On a delivery drone, this part joins a level cradle rail to a sloping leg; take as datum the point on the leg's axis at the rail's height, with x to the right, y to the rear and z up. The leg is a carbon tube of 25 mm that leans 18° from upright, equally toward -x and -y as it rises, with a 3.1 mm hole right through it at the datum, square to its axis and pointing outward; the rail is a 14 mm carbon tube along y, 36.7 mm toward -x, which ends 12.3 mm behind the datum and has an upright 3.4 mm hole 0.3 mm behind it. The rail presses down with 88 N at worst, the joint must keep its height and its turn on the leg, it works outdoors, and 80 are needed a year.

Two tubes cross here at a compound angle, which would take tilted set-ups on a mill. Sintered PA12 gives both bores in one piece and needs no tooling for 80 a year.

The leg's sleeve is 34 mm across with a 25.1 mm bore. It is slit 2 mm wide and pinched by an M4 bolt 20 mm from the leg's axis. I don't trust the pinch alone to hold the height: a 3 mm dowel through the sleeve into the leg's hole sets height and turn. It is glued into its 3.1 mm hole, since loose it would slide down into the leg. Even if it carried all 88 N, its shear would be 88 / 7.1 = 12 MPa.

The rail lies in a 30 mm barrel, 24 mm long, with a 14.2 mm bore and a lead-in at both mouths. An upright M3 bolt passes through barrel and rail, on flat seats 10 mm above and below the rail's axis. Top and bottom are cut level, 30 mm apart.

CAD program (CadQuery, mm):

```python
"""Right leg clamp."""

import math
import cadquery as cq

CLEAR = {3: 3.4, 4: 4.5, 5: 5.5}  # ISO 273 medium
DOWEL_HOLE = 3.1
LEAD_IN = 0.8
HUB_Z = 535
TUBE_PLAY = 0.1
LEG_R = 156
LEG_SPLAY = 18
LEG_D = 25
GLUE = 0.2  # play of the rail's seat, which is bolted
RAIL_X = 106
RAIL_Z = 394
RAIL_D = 14
RAIL_BOLT_Y = 143
CLAMP_D, CLAMP_H, CLAMP_W, CLAMP_BOLT_OUT, CLAMP_EAR_W, CLAMP_SLIT = 34, 30, 24, 20, 14, 2
CLAMP_XY = (LEG_R + (HUB_Z - RAIL_Z) * math.tan(math.radians(LEG_SPLAY))) / math.sqrt(2)
BACK = (0, 1, 0)
SIDES = (1, -1)

SPLAY_SIN = math.sin(math.radians(LEG_SPLAY))
SPLAY_COS = math.cos(math.radians(LEG_SPLAY))
LEG_WAY = cq.Vector(-SPLAY_SIN / math.sqrt(2), -SPLAY_SIN / math.sqrt(2), SPLAY_COS)
DOWEL_WAY = cq.Vector(SPLAY_COS / math.sqrt(2), SPLAY_COS / math.sqrt(2), SPLAY_SIN)
CLAMP_PLANE = cq.Plane(origin=(0, 0, 0), xDir=cq.Vector(BACK).cross(LEG_WAY), normal=LEG_WAY)
CLAMP_RAIL = (RAIL_X - CLAMP_XY, RAIL_BOLT_Y - CLAMP_XY, 0)
RAIL_SEAT = 10


def make_leg_clamp_right():
    arm = (
        cq.Workplane("XZ", origin=CLAMP_RAIL)
        .workplane(offset=-CLAMP_W / 2)
        .moveTo(-CLAMP_RAIL[0], CLAMP_H / 2)
        .lineTo(0, CLAMP_H / 2)
        .threePointArc((-CLAMP_H / 2, 0), (0, -CLAMP_H / 2))
        .lineTo(-CLAMP_RAIL[0], -CLAMP_H / 2)
        .close()
        .moveTo(0, 0)
        .circle((RAIL_D + GLUE) / 2)
        .extrude(CLAMP_W)
        .edges(cq.selectors.RadiusNthSelector(0))
        .chamfer(LEAD_IN)
    )

    ear_l = CLAMP_BOLT_OUT + 6
    ear = cq.Sketch().push([(0, -ear_l / 2)]).rect(CLAMP_EAR_W, ear_l).reset().vertices().fillet(2)
    ears = cq.Workplane(CLAMP_PLANE).placeSketch(ear).extrude(CLAMP_H, both=True)
    barrel = cq.Workplane(CLAMP_PLANE).circle(CLAMP_D / 2).extrude(CLAMP_H, both=True)
    bore = (
        cq.Workplane(CLAMP_PLANE)
        .circle((LEG_D + TUBE_PLAY) / 2)
        .extrude(CLAMP_H, both=True)
        .center(0, -CLAMP_D / 2)
        .rect(CLAMP_SLIT, CLAMP_D)
        .extrude(CLAMP_H, both=True)
    )
    clamp = (
        arm.union(barrel)
        .union(ears)
        .intersect(cq.Workplane("XY").box(4 * CLAMP_D, 4 * CLAMP_D, CLAMP_H))
        .cut(bore)
    )

    ear_bolt = cq.Workplane(
        cq.Plane(
            origin=CLAMP_PLANE.toWorldCoords((0, -CLAMP_BOLT_OUT, 0)),
            xDir=CLAMP_PLANE.yDir,
            normal=CLAMP_PLANE.xDir,
        )
    )
    rail_bolt = cq.Workplane("XY", origin=CLAMP_RAIL)
    clamp = clamp.cut(ear_bolt.circle(CLEAR[4] / 2).extrude(CLAMP_EAR_W / 2, both=True))
    clamp = clamp.cut(rail_bolt.circle(CLEAR[3] / 2).extrude(RAIL_SEAT, both=True))
    for side in SIDES:
        clamp = clamp.cut(ear_bolt.workplane(offset=side * CLAMP_EAR_W / 2).circle(4.5).extrude(side * 6))
        clamp = clamp.cut(rail_bolt.workplane(offset=side * RAIL_SEAT).circle(4.5).extrude(side * CLAMP_H))

    # a dowel into the leg sets its height and turn
    dowel = (
        cq.Workplane(cq.Plane(origin=(0, 0, 0), xDir=LEG_WAY, normal=DOWEL_WAY))
        .circle(DOWEL_HOLE / 2)
        .extrude(CLAMP_D)
    )
    return clamp.cut(dowel)


result = make_leg_clamp_right()
```
